Design the rim that carries a soft tyre on a gear motor's bare shaft. The shaft's small bushings are the only bearings, so keep the tyre's middle near the motor.

Datum is the motor's faceplate, outward positive. The D shaft is 3 mm, 2.5 mm over its flat, and ends at 9.3. A fixed cap round the motor ends at 1.6 and reaches 12.3 mm from the axis. The leg's face is at −6.6; nothing may rub on it.

The tyre is 26 mm wide, with two beads 2.4 mm wide and 34.2 mm inside when free. Its inner bead has a nub 3 mm wide, which stands 0.9 mm inward and runs 1.8 mm along the axle from the tyre's edge. In line with the nub, 11.5 mm from that edge, a 3 mm hole goes through the tread.

The wheel carries 8 N and 0.12 N·m at stall. It must come off with the tyre on. Sand is thrown into it, and the van reaches 50 °C. Yearly need: 300.

The rim is a cup that swallows the motor's cap. Its barrel is 35 mm outside and 16.2 mm in radius inside, which clears the cap by 3.9 mm. The tyre's middle then lies 7.4 mm from the faceplate, so 8 N bends the shaft with only 59 N·mm.

The D bore takes 7 mm of shaft and bottoms on its tip, which sets a 1 mm gap to the leg. A set screw bears on the flat, in a lock nut held in a slot behind 3.6 mm of plastic. It is reached through the barrel and the tread's hole, so the tyre stays on. A notch for the nub keeps the holes in line, and a 1.6 mm hole in the web at the bore's end lets a pin push the shaft out.

The beads stretch 0.8 mm over the barrel, each outside a 0.7 mm ridge. Nine openings let sand out of the cup.

It is PETG, for the heat, printed face down in fine layers with a solid hub.

The part in FreeCAD (millimetres):

```python
"""Rim. A cup, open toward the leg at z = 0. z points outward, and the motor's faceplate lies at z = 5.6."""

import FreeCAD as App
import Part
from FreeCAD import Vector
import math

LEAD_IN, BORE_LEAD_IN = 0.3, 0.5
M3_CLEAR = 3.4
NUT_AF, NUT_H = 5.5, 4  # ISO 10511 M3
NUT_PLAY = 0.2
WASHER_T = 0.8
END_PLAY = 0.2  # at each face of a leg that swings
BODY_W = 90
GAP = WASHER_T + END_PLAY
BEAM = 10  # square section
ROCKER_Y = BODY_W / 2 + GAP  # its inner face
BOGIE_Y = ROCKER_Y + BEAM + GAP  # its inner face
MOTOR_L = 26  # at most, from its faceplate to the end of its rear bearing
SHAFT_D = 3
SHAFT_FLAT = 2.5
SHAFT_L = 9.3
FLAT_Y = SHAFT_FLAT - SHAFT_D / 2
SEAT_BACK = 1.4
MOUTH_Y = BOGIE_Y + BEAM
SEAT_L = MOUTH_Y - ROCKER_Y
CAP_FRONT, MOTOR_ROOM = 1.6, 0.2  # room: behind the longest motor
MOTOR_FACE = MOTOR_L + MOTOR_ROOM + SEAT_BACK - SEAT_L  # beyond the leg's face
CAP_L = MOTOR_FACE + CAP_FRONT
WHEEL_GAP, WHEEL_W = 1, 26
RIM_D, RIM_WALL, DISC_T = 35, 1.3, 7
HUB_D, HUB_GAP, HUB_FILLET = 9.8, 0.7, 2  # gap: from the cap's face
HUB_PLAY = 0.1  # an upright printed hole comes out 0.1 to 0.2 small, so the shaft is a snug push
HUB_START = CAP_L - WHEEL_GAP + HUB_GAP
HUB_STOP = MOTOR_FACE - WHEEL_GAP + SHAFT_L  # the bore bottoms on the shaft's tip, which sets the wheel's gap
HUB_WEB, KNOCK_OUT = 2, 1.6  # the web that stops it there, and its hole for a pin that pushes the shaft out
SET_Z = 11.5
SET_NUT_Y = 6.6
SET_BOSS_Y = 10.2
SET_BOSS_START = 8.2
NUB_W, NUB_H = 3, 1.8  # on the inner bead; it lies in a notch of the rim and keeps the key hole over the screw
WINDOWS, WINDOW_R0, WINDOW_R1, WINDOW_W0, WINDOW_W1 = 9, 7.8, 15.2, 2.6, 5.8
RIDGE_W, RIDGE_H = 2, 0.7  # a ridge behind each bead keeps the tyre on
SIDEWALL_T = 2.4


def polygon(points):
    return Part.Face(Part.makePolygon(points + points[:1]))


def nut_slot(mouth):
    """Room for a nut that bears on z = 0 from below. It is pushed in from y = mouth, and the slot holds it by its flats."""
    wide, high = NUT_AF + NUT_PLAY, NUT_H + NUT_PLAY
    x, corner = wide / 2, wide / 2 / math.cos(math.radians(30))
    profile = polygon([
        Vector(0, -corner, 0),
        Vector(x, -corner / 2, 0),
        Vector(x, mouth - BORE_LEAD_IN, 0),
        Vector(x + BORE_LEAD_IN, mouth, 0),
        Vector(-x - BORE_LEAD_IN, mouth, 0),
        Vector(-x, mouth - BORE_LEAD_IN, 0),
        Vector(-x, -corner / 2, 0),
    ])
    return profile.extrude(Vector(0, 0, -high))


r, disc = RIM_D / 2, WHEEL_W - DISC_T
ridges = [corner for z in (SIDEWALL_T, WHEEL_W - SIDEWALL_T - RIDGE_W) for corner in ((r, z), (r + RIDGE_H, z + RIDGE_W / 2), (r, z + RIDGE_W))]
profile = [(0, HUB_START), (HUB_D / 2, HUB_START), (HUB_D / 2, disc - HUB_FILLET), (HUB_D / 2 + HUB_FILLET, disc), (r - RIM_WALL, disc), (r - RIM_WALL, 0), (r - LEAD_IN, 0), (r, LEAD_IN),
           *ridges, (r, WHEEL_W - LEAD_IN), (r - LEAD_IN, WHEEL_W), (0, WHEEL_W)]
rim = polygon([Vector(x, 0, z) for x, z in profile]).revolve(Vector(0, 0, 0), Vector(0, 0, 1), 360)

window = polygon([
    Vector(WINDOW_R0, -WINDOW_W0 / 2, disc),
    Vector(WINDOW_R1, -WINDOW_W1 / 2, disc),
    Vector(WINDOW_R1, WINDOW_W1 / 2, disc),
    Vector(WINDOW_R0, WINDOW_W0 / 2, disc),
]).extrude(Vector(0, 0, DISC_T))
for x, radius in ((WINDOW_R1, 1), (WINDOW_R0, 1.4)):
    corners = [e for e in window.Edges if e.BoundBox.ZLength > DISC_T / 2 and abs(e.CenterOfMass.x - x) < 0.01]
    window = window.makeFillet(radius, corners)
for i in range(WINDOWS):
    angle = 90 + 180 / WINDOWS + i * 360 / WINDOWS  # a spoke lies over the set screw
    rim = rim.cut(window.rotated(Vector(0, 0, 0), Vector(0, 0, 1), angle))

# boss for the set screw's nut
boss = Part.makeBox(HUB_D, SET_BOSS_Y, disc - SET_BOSS_START, Vector(-HUB_D / 2, 0, SET_BOSS_START))
rim = rim.fuse(boss).removeSplitter()

# the nut drops in from the leg's side
slot = nut_slot(SET_Z - SET_BOSS_START)
slot.Placement = App.Placement(Vector(0, SET_NUT_Y, SET_Z), App.Rotation(Vector(1, 0, 0), -90))
rim = rim.cut(slot)
nut_l = NUT_H + NUT_PLAY
rim = rim.cut(Part.makeBox(HUB_D, nut_l, HUB_START, Vector(-HUB_D / 2, SET_NUT_Y - nut_l, SET_BOSS_START - HUB_START)))

# screw and key go in through the barrel
rim = rim.cut(Part.makeCylinder(M3_CLEAR / 2, r + 1, Vector(0, 0, SET_Z), Vector(0, 1, 0)))

# notch for the tyre's nub
notch_w = NUB_W + NUT_PLAY
rim = rim.cut(Part.makeBox(notch_w, 4 * RIM_WALL, NUB_H, Vector(-notch_w / 2, r - 2 * RIM_WALL, 0)))

# the N20's 3 mm D shaft
for start, end in ((HUB_START, HUB_STOP), (HUB_STOP + HUB_WEB, WHEEL_W)):
    bore = Part.makeCylinder((SHAFT_D + HUB_PLAY) / 2, end - start, Vector(0, 0, start))
    flat = Part.makeBox(SHAFT_D, SHAFT_D, end - start, Vector(-SHAFT_D / 2, FLAT_Y + HUB_PLAY / 2, start))
    rim = rim.cut(bore.cut(flat))
rim = rim.cut(Part.makeCylinder(KNOCK_OUT / 2, WHEEL_W))
rim = rim.cut(Part.makeCone(SHAFT_D / 2 + LEAD_IN, FLAT_Y, SHAFT_D / 2 + LEAD_IN - FLAT_Y, Vector(0, 0, HUB_START)))

result = rim.removeSplitter()
Part.show(result)
```
